This housing covers a 480 V rectifier on a 104.4 x 59.4 mm baseplate. Heights run from the heat sink, positions from the module's centre. The baseplate's top is at 3 mm; four M6 bolts on 93 x 48 mm pass through 8.5 mm bushes and need 12.5 mm washers. Tiles cover 74.5 x 55 mm, and conductors reach 12.1 mm. M8 nuts sit at (±25.5, 15.5) and M6 nuts at (±25.5, -16), with a spare M6 place at (0, -16). Screw tips reach down to 14.7 mm (M8) and 16.3 mm (M6). The housing is lowered over upright copper tabs 1.6 mm thick: 20.5 mm wide at x = -36.2 and y = 4.8, and 18 mm wide at y = -25.7. Gel is then poured to 16 mm, and swells by 2.2 cm³ when hot; epoxy follows to 21.5 mm. Terminals need 12 mm of surface path between them. Outline 107 x 62 mm, UL 94 V-0, 50,000 a year.

Insulation, flame rating and volume point to injection-moulded PBT-GF30 V0, with 2.5 mm side walls, 2 mm end walls and 1 degree of draft. Everything opens along the draw.

The deck is at 25.5 mm. Hexagon pockets with 0.2 mm of play stop the nuts turning, and blind wells below them clear the screw tips by 0.7 mm and keep the fills out. Each slot has 0.3 mm of play and a 1 mm funnel beneath to catch its tab. Five ribs 7 mm high lengthen the surface path to about 14 mm.

Three walls hang down to 15 mm, into the gel, and keep epoxy off a 24.3 x 50 mm area, where the gel can rise 1.8 mm. It is poured through the spare pocket's floor, and epoxy through the spare slot.

The low end blocks stay 6.5 mm from the bolt axes. They are cored from below, and vented outside the glue groove.

The model, in CadQuery:

```python
"""Case."""

import cadquery as cq
from math import cos, radians, tan

CASE_L, CASE_W = 106.4, 61.4
FIX_X = 93
FIX_Y = 48
BUSH_D = 8.5
BUSH_GRIP = 0.05
BASE_T = 3
RIM = 0.8
RIM_Z = 0.3
FLANGE_Z, BLOCK_Z, DECK_Z = 5.5, 19.5, 25.5
BODY_L, BLOCK_W, BLOCK_FLARE = 80, 35, 5  # 6.5 round each bolt, for an M6 washer and a socket cap screw
CORNER_R, BLOCK_R, EDGE_R = 1.5, 1, 0.6
WALL, END_WALL, BOSS_WALL, INSIDE_R, DRAFT = 2.5, 2, 1.6, 1, 1
GROOVE_W, GROOVE_H, VENT_W = 1.1, 0.7, 3  # for the glue bead, and for the air in the end blocks
CHIMNEY_WALL, CHIMNEY_Y, CHIMNEY_Z = 1.3, -21.8, 15  # the open chimney that the gel swells into
RIB_T, RIB_H, RIB_R, RIB_EDGE_R, RIB_INSET = 2.2, 7, 6.5, 0.4, 0.7
DC_RIB_X, AC_RIB_X = 5.4, 12.8
BAY_PITCH, DIVIDER_L, DIVIDER_W, DIVIDER_H, RECESS = 11.5, 11, 2, 0.7, 0.3
MARK_X, MARK_L, MARK_W, MARK_PITCH = 48, 3, 1, 3.2
SIGN_L, SIGN_W, SIGN_H, DC_SIGN_Y, AC_SIGN_Y = 4, 0.7, 0.2, 27.4, -28.2
POLE_X, DC_Y, AC_Y = 25.5, 15.5, -16
DC_TAB = dict(width=20.5, neck=17.5, back=11.5, tip=10.3, hole=9)
AC_TAB = dict(width=18, neck=16, back=10.5, tip=10.5, hole=6.6)
TERMINAL_T = 1.6
SLOT_PLAY = 0.3
FOLD_R = 1.6
FUNNEL_W, FUNNEL_H = 1, 1.3  # lead-in under each slot
M8 = dict(d=8, pitch=1.25, flats=13, head=5.3, cross=7.4, washer_d=17, spring_d=14.8, spring_t=2)
M6 = dict(d=6, pitch=1, flats=10, head=4, cross=5.4, washer_d=12.5, spring_d=11.8, spring_t=1.6)
M8.update(length=16, nut=6.8)
M6.update(length=14, nut=5.2)
WASHER_T = 1.6
NUT_PLAY = 0.2
WELL_PLAY = 1
TIP_PLAY = 0.7
ROOM_L, ROOM_W = BODY_L - 2 * END_WALL, CASE_W - 2 * WALL
TAB_Z = DECK_Z + TERMINAL_T
SLOPE = tan(radians(DRAFT))
HALF_SLOPE = tan(radians(DRAFT / 2))
FIXINGS = [(x * FIX_X / 2, y * FIX_Y / 2) for x in (-1, 1) for y in (-1, 1)]
AC_POLES = [cq.Location((x, AC_Y, 0)) for x in (-POLE_X, POLE_X)]
AC_BAYS = [*AC_POLES, cq.Location((0, AC_Y, 0))]
MINUS = cq.Location((-POLE_X, DC_Y, 0), (0, 0, 1), -90)
PLUS = cq.Location((POLE_X, DC_Y, 0))


def head_z(size):
    return TAB_Z + WASHER_T + size["spring_t"]


def leg_y(tab):
    return TERMINAL_T / 2 - tab["back"]


def placed(part, places):
    """Copies of a part at several locations."""
    return cq.Workplane(obj=cq.Compound.makeCompound([part.val().moved(place) for place in places]))


def rounded(length, width, radius):
    return cq.Sketch().rect(length, width).vertices().fillet(radius).reset()


def ring(length, width, radius, wall, z, height):
    """An upright rounded frame; the length and width are its outside."""
    plane = cq.Workplane("XY", origin=(0, 0, z))
    inside = plane.placeSketch(rounded(length - 2 * wall, width - 2 * wall, radius - wall)).extrude(height)
    return plane.placeSketch(rounded(length, width, radius)).extrude(height).cut(inside)


def drafted(length, width, top, radius, edge):
    """A block with rounded edges that rises from the top of the baseplate."""
    return (
        cq.Workplane("XY", origin=(0, 0, BASE_T))
        .placeSketch(rounded(length, width, radius))
        .extrude(top - BASE_T, taper=DRAFT)
        .faces(">Z")
        .edges()
        .fillet(edge)
    )


def end_blocks():
    """Both low blocks, flared into the end walls, each with two low dividers and six blind slot marks."""
    x_end, y_end = CASE_L / 2, BLOCK_W / 2
    x_body, y_body = (BODY_L - EDGE_R / 3) / 2, CASE_W / 2 - WALL
    plan = (
        cq.Sketch()
        .polygon(
            [
                (x_end, -y_end),
                (x_end, y_end),
                (x_body, y_end),
                (x_body, y_body),
                (-x_body, y_body),
                (-x_body, y_end),
                (-x_end, y_end),
                (-x_end, -y_end),
                (-x_body, -y_end),
                (-x_body, -y_body),
                (x_body, -y_body),
                (x_body, -y_end),
                (x_end, -y_end),
            ]
        )
        .vertices("not(<X or >X or <Y or >Y)")
        .fillet(BLOCK_FLARE)
        .reset()
        .vertices("<X or >X")
        .fillet(BLOCK_R)
        .reset()
        .vertices("<Y or >Y")
        .fillet(CORNER_R)
        .reset()
    )
    blocks = (
        cq.Workplane("XY", origin=(0, 0, BASE_T))
        .placeSketch(plan)
        .extrude(BLOCK_Z - BASE_T, taper=DRAFT)
        .faces(">Z")
        .edges()
        .fillet(EDGE_R)
    )
    top = cq.Workplane("XY", origin=(0, 0, BLOCK_Z))
    dividers = (
        top.pushPoints([(0, -BAY_PITCH / 2), (0, BAY_PITCH / 2)])
        .rect(BODY_L + 2 * DIVIDER_L, DIVIDER_W)
        .extrude(DIVIDER_H)
    )
    places = [
        (x, bay * BAY_PITCH + side * MARK_PITCH / 2)
        for x in (-MARK_X, MARK_X)
        for bay in (-1, 0, 1)
        for side in (-1, 1)
    ]
    marks = (
        cq.Workplane("XY", origin=(0, 0, BLOCK_Z))
        .pushPoints(places)
        .rect(MARK_L, MARK_W)
        .extrude(-RECESS)
    )
    return blocks.union(dividers).cut(marks)


def rib(length, round_ends):
    """A barrier along y, from y = 0."""
    return (
        cq.Workplane("XY", origin=(0, length / 2, DECK_Z))
        .rect(RIB_T, length)
        .extrude(RIB_H, taper=DRAFT)
        .faces(">Z")
        .edges("|X" if round_ends == 2 else ">Y")
        .fillet(RIB_R)
        .faces(">Z")
        .edges("|Y")
        .fillet(RIB_EDGE_R)
    )


def polarity_signs():
    wave = (
        cq.Workplane("XY", origin=(0, 0, DECK_Z))
        .moveTo(-SIGN_L / 2 - SIGN_W, 0)
        .sagittaArc((0, 0), SIGN_W)
        .sagittaArc((SIGN_L / 2 + SIGN_W, 0), -SIGN_W)
        .offset2D(SIGN_W / 2)
        .extrude(SIGN_H)
    )
    minus = cq.Workplane("XY", origin=(0, 0, DECK_Z)).rect(SIGN_L, SIGN_W).extrude(SIGN_H)
    upright = cq.Workplane("XY", origin=(0, 0, DECK_Z)).rect(SIGN_W, SIGN_L - SIGN_W).extrude(SIGN_H)
    plus = minus.union(upright)
    return (
        placed(minus, [cq.Location((-POLE_X, DC_SIGN_Y, 0))])
        .union(placed(plus, [cq.Location((POLE_X, DC_SIGN_Y, 0))]))
        .union(placed(wave, [cq.Location((x, AC_SIGN_Y, 0)) for x in (-POLE_X, 0, POLE_X)]))
    )


def nut_seat(size, wall=0, with_well=True):
    """The hexagon pocket and the well for the screw's tip; with a wall, the boss round them."""
    floor = DECK_Z - size["nut"] - NUT_PLAY - wall
    well = head_z(size) - size["length"] - TIP_PLAY - wall
    flats = size["flats"] + NUT_PLAY + 2 * wall
    height = DECK_Z - wall - floor
    seat = (
        cq.Workplane("XY", origin=(0, 0, floor))
        .polygon(6, flats / cos(radians(30)))
        .workplane(offset=height)
        .polygon(6, (flats + 2 * height * HALF_SLOPE) / cos(radians(30)))
        .loft(ruled=True)
    )
    if with_well:
        radius = (size["d"] + WELL_PLAY) / 2 + wall
        seat = seat.union(
            cq.Workplane("XY", origin=(0, 0, well))
            .circle(radius)
            .workplane(offset=floor - well)
            .circle(radius + (floor - well) * HALF_SLOPE)
            .loft(ruled=True)
        )
    return seat


def terminal_slot(tab):
    """Through the deck, rounded on the side that the tab is folded over."""
    back, front = -tab["back"] - SLOT_PLAY, TERMINAL_T - tab["back"] + SLOT_PLAY
    bottom = DECK_Z - WALL - INSIDE_R / 2
    radius = FOLD_R - SLOT_PLAY
    return (
        cq.Workplane("YZ")
        .moveTo(back, bottom)
        .lineTo(front, bottom)
        .lineTo(front, DECK_Z - radius)
        .tangentArcPoint((radius, radius))
        .lineTo(front + WALL, DECK_Z)
        .lineTo(front + WALL, TAB_Z)
        .lineTo(back, TAB_Z)
        .close()
        .extrude(tab["width"] / 2 + SLOT_PLAY, both=True)
    )


def funnel(tab):
    """Leads the upright tab into its slot as the case is lowered."""
    width, thickness = tab["width"] + 2 * SLOT_PLAY, TERMINAL_T + 2 * SLOT_PLAY
    return (
        cq.Workplane("XY", origin=(0, leg_y(tab), DECK_Z - WALL - INSIDE_R))
        .rect(width + 2 * FUNNEL_W, thickness + 2 * FUNNEL_W)
        .workplane(offset=INSIDE_R)
        .rect(width + 2 * FUNNEL_W, thickness + 2 * FUNNEL_W)
        .workplane(offset=FUNNEL_H)
        .rect(width, thickness)
        .loft(ruled=True)
    )


def chimney(wall):
    """Its three walls hang from the deck into the gel, and keep the epoxy off the middle of it. With a wall their outside, without it their inside."""
    height = DECK_Z - CHIMNEY_Z
    flare = height * HALF_SLOPE if wall else -height * HALF_SLOPE
    length, radius = 2 * (AC_RIB_X + wall) - CHIMNEY_WALL, INSIDE_R + wall
    foot = rounded(length, CASE_W, radius)
    top = rounded(length + 2 * flare, CASE_W + 2 * flare, radius + flare)
    return (
        cq.Workplane("XY")
        .placeSketch(foot, top.moved(cq.Location((0, 0, height))))
        .loft(ruled=True)
        .translate((0, CHIMNEY_Y - wall + CASE_W / 2, CHIMNEY_Z))
    )


def bridge_room():
    # The hollow of the case, with the chimney and the nut bosses hanging into it
    room = drafted(ROOM_L, ROOM_W, DECK_Z - WALL, CORNER_R, INSIDE_R)
    room = room.cut(chimney(CHIMNEY_WALL).cut(chimney(0)))
    for size, places in ((M8, (MINUS, PLUS)), (M6, AC_POLES)):
        room = room.cut(placed(nut_seat(size, BOSS_WALL), places))
    # The hole in the spare pocket's floor runs through: the gel goes in there, and the chimney breathes by it
    return room.cut(placed(nut_seat(M6, BOSS_WALL, with_well=False), AC_BAYS[-1:]))


def case_outside():
    """The case above the baseplate, before it is cored out."""
    inset = (DECK_Z - BASE_T) * SLOPE + RIB_INSET
    case = (
        drafted(CASE_L, CASE_W, FLANGE_Z, CORNER_R, EDGE_R)
        .union(end_blocks())
        .union(drafted(BODY_L, CASE_W, DECK_Z, CORNER_R, EDGE_R))
    )
    # Barriers that lengthen the creepage between the terminals
    long_rib = rib(BODY_L - 2 * inset, round_ends=2)
    short_rib = rib(CASE_W / 2 - inset, round_ends=1)
    case = (
        case.union(placed(long_rib, [cq.Location((BODY_L / 2 - inset, 0, 0), (0, 0, 1), 90)]))
        .union(placed(short_rib, [cq.Location((x, 0, 0)) for x in (-DC_RIB_X, DC_RIB_X)]))
        .union(placed(short_rib, [cq.Location((x, 0, 0), (0, 0, 1), 180) for x in (-AC_RIB_X, AC_RIB_X)]))
        .union(polarity_signs())
    )
    # Nut pockets and terminal slots; the epoxy goes in through the spare slot
    for size, places in ((M8, (MINUS, PLUS)), (M6, AC_BAYS)):
        case = case.cut(placed(nut_seat(size), places))
    for tab, places in ((DC_TAB, (MINUS, PLUS)), (AC_TAB, AC_BAYS)):
        case = case.cut(placed(terminal_slot(tab), places))
    return case


core_l = (CASE_L - ROOM_L) / 2 - 2 * WALL
# Rim that locates the baseplate
case = case_outside().union(ring(CASE_L, CASE_W, CORNER_R, RIM, RIM_Z, BASE_T - RIM_Z))
case = case.cut(bridge_room())
funnel_room = drafted(ROOM_L, ROOM_W, DECK_Z, CORNER_R, INSIDE_R)
for tab, places in ((DC_TAB, (MINUS, PLUS)), (AC_TAB, AC_BAYS)):
    case = case.cut(placed(funnel(tab), places).intersect(funnel_room))
# Cored end blocks
core = drafted(core_l, BLOCK_W - 2 * WALL, BLOCK_Z - WALL, BLOCK_R, EDGE_R)
core_x = (ROOM_L + 2 * WALL + core_l) / 2
case = case.cut(placed(core, [cq.Location((x, 0, 0)) for x in (-core_x, core_x)]))
# Glue groove round the bridge; outside it, a vent from each end block to the gap at the rim
groove = ring(
    ROOM_L + 2 * (WALL - RIM), CASE_W - 2 * RIM, CORNER_R + WALL - RIM, GROOVE_W, BASE_T, GROOVE_H
)
vent_x = (CASE_L - 2 * RIM - WALL) / 2
vents = (
    cq.Workplane("XY", origin=(0, 0, BASE_T))
    .pushPoints([(-vent_x, 0), (vent_x, 0)])
    .rect(WALL, VENT_W)
    .extrude(GROOVE_H)
)
case = case.cut(groove).cut(vents)
case = case.cut(cq.Workplane("XY").pushPoints(FIXINGS).circle((BUSH_D - BUSH_GRIP) / 2).extrude(DECK_Z))

result = case
```
